Needed: 20,000 a year of the cap that closes a stepper motor's rear end. Datum: joint face on the stator stack; depths run rearward, x points to the cable, angles run anticlockwise as seen from the stack.

- Stator: bore 35 JS6, outline 59.5 mm across flats.
- Motor's mounting screws: four M4 on a 50 mm square in the front flange; the corners behind them stay open for screw and key.
- Coil ends in a ten-sided insulator: 37 mm across inside, 52 mm across its outer flats, 7.5 mm deep.
- Bearing 26 × 8 mm with washer and shim behind it, ending at 9.6 mm; 27 N across, 50 N along.
- Four M3 screws at (±25.8, ±14.6); heads 5.5 × 2.6 mm, seated at 14 mm, must not stand proud.
- Ring board, 37.8 mm bore, 51.4 mm across its ten flats, 8.5 mm deep; leads on it reach 11.1 mm. Its ten terminal pins, 25 mm from the axis at 18° and every 36° from there, reach 9.8 mm. Live joints need 1.6 mm of air.
- Cable block on the +x flat, pulled outward with 60 N. Its neck slides in from the joint face to 13.85 mm; flanks at 30°, wider inward, 11.65 mm apart at 30 mm from the axis and 9 mm depth, tapering 2.5° a side, each with a crush rib 0.18 mm proud.
- M4 × 8 earth screw under 1.7 mm of washers, 22 mm from the axis at 144°.
- Depth limit: 20 mm.

Most of this shape is room for other things, which suits a die-casting in A380. The pocket for board and leads is 14 mm deep and leaves a 3 mm floor, in a cap 17 mm deep.

Three millimetres is too little thread for the earth screw. A pad bridging the pocket from hub to wall makes it 6.5 mm, and the screw enters 6.3 mm without coming through.

The cable block's notch is a dovetail, open at the joint face, so a pull outward wedges the neck instead of lifting it. It narrows toward the rear and draws the block tight as the cap slides on.

Spigot and bearing seat are turned in one chucking to keep the rotor central. The screw heads sit in 3 mm recesses. A 26 mm recess, 4 mm deep in the rear face, thins the metal behind the bearing to about 3 mm, like the pocket's floor.

CAD program (build123d, mm):

```python
"""Rear cap. The joint face is z = 0 and the spigot points to +z, so depths run to -z. The outlet is the cable block."""

import math
from build123d import *

FRAME = 60
UPRIGHT = 90  # caps and stator stand with their x upward, so that the outlet lies over a pole and between two terminal pins
FRONT_L, STACK_L, REAR_L = 11, 61, 17
STACK_FRONT = -FRONT_L
STACK_REAR = STACK_FRONT - STACK_L
EAR, DIAGONAL = 18.9, 23.4  # half width of a side flat; where its shelf meets the diagonal face
EAR_R, SHELF_R = 1.8, 1.5
TIE_X, TIE_Y, TIE_HOLE_D = 25.8, 14.6, 3.4  # tie screws
TIE_SINK_D, TIE_SINK_H = 5.9, 3
OUTER_DRAFT, INNER_DRAFT, CAST_STOCK, CAST_R = 1, 2.5, 0.5, 1.5
POCKET, POCKET_R = 26.5, 3  # from the axis to the sides of the room for the coil ends
REAR_POCKET_H = 14
HUB_D, SPIGOT_D, SPIGOT_H, SPIGOT_RELIEF = 36, 34.98, 1.5, 0.25  # the spigot centres the cap in the stator's bore
SEAT_D, CORED_SEAT_D, SEAT_RELIEF_D, SEAT_RELIEF_H = 26.01, 24.4, 20, 0.7  # 26 H7 for a 6000 bearing
CENTRE_HOLE_D, CORE_UNDER = 11, 1.2
REAR_RECESS_D, REAR_RECESS_H, REAR_EDGE_R = 26, 4, 1
LEAD_IN = 0.4
NOTCH_W, NOTCH_FLARE = 12, 30  # dovetail for the outlet: width at the top face, angle of its sides
EARTH_R, EARTH_ANGLE, EARTH_PAD_W, EARTH_PAD_H = 22, 144, 8, 3.5  # behind the part of the board that has no lead
EARTH_D = 4
SHEET_T = 0.5
POLES = 10
POLE_PITCH = 360 / POLES
CORE_SHEETS = 25
CORE_L = CORE_SHEETS * SHEET_T
MAGNET_T = 2
SET_GAP = 2
SET_L = 2 * CORE_L + MAGNET_T
ROTOR_L = 2 * SET_L + SET_GAP
ROTOR_END_GAP = 0.8  # to the front spigot; the rear one is 1.2 away, for the stator's tolerance and the wave washer's travel
ROTOR_REAR = STACK_FRONT - SPIGOT_H - ROTOR_END_GAP - ROTOR_L
SHOULDER_GAP = 3  # from the cores to the shaft's shoulders, on which the bearings stop
BEARING_W = 8
REAR_BEARING = ROTOR_REAR - SHOULDER_GAP
WAVE_H = 0.8
SHIM_T = 0.5
REAR_SEAT_H = STACK_REAR - REAR_BEARING + BEARING_W + WAVE_H + SHIM_T
CABLE_X = -81
CRUSH_Y = 28.4
CRUSH_W = 0.6
UP = (Align.CENTER, Align.CENTER, Align.MIN)
DOWN = (Align.CENTER, Align.CENTER, Align.MAX)


def tan(angle):
    return math.tan(math.radians(angle))


def turned(x, y, angle):
    c, s = math.cos(math.radians(angle)), math.sin(math.radians(angle))
    return x * c - y * s, x * s + y * c


def corners(x, y):
    return [(x, y), (-x, y), (-x, -y), (x, -y)]


TIE_HOLES = corners(TIE_X, TIE_Y)
EARTH_AT = turned(EARTH_R, 0, EARTH_ANGLE)


def body_corners(inset):
    """Corners of the body's cross section, each with its radius: four flats, and a recess behind each mounting hole."""
    half, ear, diagonal = FRAME / 2 - inset, EAR - inset, DIAGONAL - inset * (math.sqrt(2) - 1)
    quarter = [(half, ear, EAR_R - inset), (diagonal, ear, SHELF_R), (ear, diagonal, SHELF_R), (ear, half, EAR_R - inset)]
    return [(*turned(x, y, 90 * k), r) for k in range(4) for x, y, r in quarter]


def rounded_outline(points, z=0):
    """A face through (x, y, corner radius)."""
    with BuildSketch(Plane.XY.offset(z), mode=Mode.PRIVATE) as outline:
        Polygon(*[p[:2] for p in points], align=None)
        for radius in {p[2] for p in points} - {0}:
            fillet([v for v in outline.vertices() if any(r == radius and math.dist((v.X, v.Y), (x, y)) < 1e-4 for x, y, r in points)], radius)
    return outline.sketch


def drafted(section, amount, angle):
    """A level section drawn up or down by amount; its sides lean in by the angle."""
    level = section.faces()[0].center().Z
    with BuildPart(mode=Mode.PRIVATE) as prism:
        extrude(section, amount=amount, dir=(0, 0, 1))
        draft(prism.faces() - prism.faces().filter_by(Plane.XY), Plane((0, 0, level), z_dir=(0, 0, amount)), angle)
    return prism.part


def decagon(apothem, radius, z):
    """Ten sides, each square to a pole."""
    return rounded_outline([(*turned(apothem, apothem * tan(POLE_PITCH / 2), k * POLE_PITCH), radius) for k in range(POLES)], z)


def cap_room(depth, seat_h, pad=None):
    """What the die's core leaves hollow in a cap: the ring for the coil ends, and the cored bearing seat."""
    top = SPIGOT_H + CAST_STOCK
    with BuildPart(mode=Mode.PRIVATE) as room:
        add(drafted(decagon(POCKET + CAST_STOCK * tan(INNER_DRAFT), POCKET_R, CAST_STOCK), -depth - CAST_STOCK, INNER_DRAFT))
        with Locations((0, 0, top)):
            Cone(HUB_D / 2 + (top + depth) * tan(INNER_DRAFT), HUB_D / 2, top + depth, align=DOWN, mode=Mode.SUBTRACT)
        if pad:
            add(pad, mode=Mode.SUBTRACT)
        fillet([e for e in room.edges() if e.bounding_box().max.Z < -1], CAST_R)
        floor = CAST_STOCK - seat_h
        with BuildSketch(Plane.XZ) as seat:
            Polygon((0, -seat_h - SEAT_RELIEF_H), (SEAT_RELIEF_D / 2 - 1, -seat_h - SEAT_RELIEF_H), (SEAT_RELIEF_D / 2 + 0.7, floor), (CORED_SEAT_D / 2, floor),
                    (CORED_SEAT_D / 2 + (top - floor) * tan(INNER_DRAFT), top), (0, top), align=None)
            fillet([v for v in seat.vertices() if abs(v.X - CORED_SEAT_D / 2) < 1e-6], 0.8)
        revolve(axis=Axis.Z)
    return room.part


def cap_hub():
    with BuildPart(mode=Mode.PRIVATE) as hub:
        height = SPIGOT_H + CAST_STOCK
        Cone(HUB_D / 2 + height * tan(INNER_DRAFT), HUB_D / 2, height, align=UP)
    return hub.part


def cap_turning(seat_h):
    """What the lathe takes off a cap's inner side in one chucking: joint face, spigot and bearing seat."""
    spigot, seat, clear = SPIGOT_D / 2, SEAT_D / 2, HUB_D / 2 + 2
    with BuildPart(mode=Mode.PRIVATE) as chips:
        with BuildSketch(Plane.XZ) as profile:
            Polygon((0, -seat_h), (seat, -seat_h), (seat, SPIGOT_H - LEAD_IN), (seat + LEAD_IN, SPIGOT_H), (spigot - LEAD_IN, SPIGOT_H), (spigot, SPIGOT_H - LEAD_IN),
                    (spigot, -SPIGOT_RELIEF), (clear, -SPIGOT_RELIEF), (clear, 0), (FRAME, 0), (FRAME, 2 * SPIGOT_H), (0, 2 * SPIGOT_H), align=None)
            fillet([v for v in profile.vertices() if math.dist((v.X, v.Y), (spigot, -SPIGOT_RELIEF)) < 1e-6], 0.2)
        revolve(axis=Axis.Z)
    return chips.part


def cored_hole(d, bottom, top):
    """The pin that cores a hole which is drilled to d afterwards; it is drawn out upward."""
    narrow = (d - CORE_UNDER) / 2
    return Solid.make_cone(narrow, narrow + (top - bottom) * tan(INNER_DRAFT), top - bottom, Plane.XY.offset(bottom))


def dovetail(inset, low, high, z, rib=0.0):
    """Section of the outlet's neck between two distances from the axis; it is wider inside, so that a pull can't lift it out."""
    def flank(y, proud=0.0):
        x, lift = turned(proud, 0, NOTCH_FLARE)
        return NOTCH_W / 2 - inset / math.cos(math.radians(NOTCH_FLARE)) + (FRAME / 2 - y) * tan(NOTCH_FLARE) + x, y + lift
    crest = [flank(CRUSH_Y - CRUSH_W), flank(CRUSH_Y - CRUSH_W / 2, rib), flank(CRUSH_Y + CRUSH_W / 2, rib), flank(CRUSH_Y + CRUSH_W)] if rib else []
    half = [flank(low), *crest, flank(high)]
    return rounded_outline([(x, y, 0) for x, y in half] + [(-x, y, 0) for x, y in half[::-1]], z)


def outlet_notch():
    at_split = (CAST_STOCK + STACK_REAR - CABLE_X) * tan(INNER_DRAFT)
    with BuildPart(mode=Mode.PRIVATE) as notch:
        add(drafted(dovetail(-at_split, POCKET - 3.4, FRAME / 2 + 1, CAST_STOCK), -REAR_POCKET_H - CAST_STOCK, INNER_DRAFT), rotation=(0, 0, -UPRIGHT))
    return notch.part


def earth_pad():
    """It bridges the ring from hub to wall, and gives the earth screw its length of thread."""
    with BuildPart(mode=Mode.PRIVATE) as pad:
        with BuildSketch(Plane.XY.offset(-REAR_POCKET_H)), PolarLocations(EARTH_R, 1, EARTH_ANGLE):
            Rectangle(16, EARTH_PAD_W)
        extrude(amount=EARTH_PAD_H, taper=2 * INNER_DRAFT)
    return pad.part


def rear_cap_blank():
    """The rear cap's outside, before anything is cored."""
    with BuildPart(mode=Mode.PRIVATE) as blank:
        add(drafted(rounded_outline(body_corners(-CAST_STOCK * tan(OUTER_DRAFT)), CAST_STOCK), -REAR_L - CAST_STOCK, OUTER_DRAFT))
        fillet(blank.faces().sort_by(Axis.Z)[0].edges(), REAR_EDGE_R)
    return blank.part


def rear_cap_casting():
    with BuildPart(mode=Mode.PRIVATE) as casting:
        add(rear_cap_blank())
        add(cap_hub())
        add(cap_room(REAR_POCKET_H, REAR_SEAT_H, earth_pad()), mode=Mode.SUBTRACT)
        add(outlet_notch(), mode=Mode.SUBTRACT)
        with BuildSketch(Plane.XY.offset(-REAR_L)):
            Circle(REAR_RECESS_D / 2)
        extrude(amount=REAR_RECESS_H, taper=20, mode=Mode.SUBTRACT)
        fillet(casting.faces().filter_by(Plane.XY).sort_by_distance((0, 0, REAR_RECESS_H - REAR_L))[0].edges(), CAST_R)
        add(cored_hole(CENTRE_HOLE_D, REAR_RECESS_H - REAR_L, -REAR_SEAT_H), mode=Mode.SUBTRACT)
        with Locations(*[(x, y, -REAR_L) for x, y in TIE_HOLES]):
            Cone(TIE_SINK_D / 2 + TIE_SINK_H * tan(INNER_DRAFT), TIE_SINK_D / 2, TIE_SINK_H, align=UP, mode=Mode.SUBTRACT)
    return casting.part


with BuildPart() as cap:
    add(rear_cap_casting())
    add(cap_turning(REAR_SEAT_H), mode=Mode.SUBTRACT)
    Hole(CENTRE_HOLE_D / 2)
    with Locations(*TIE_HOLES):
        Hole(TIE_HOLE_D / 2)
    with Locations(EARTH_AT):
        Hole(EARTH_D / 2)

result = cap.part
```
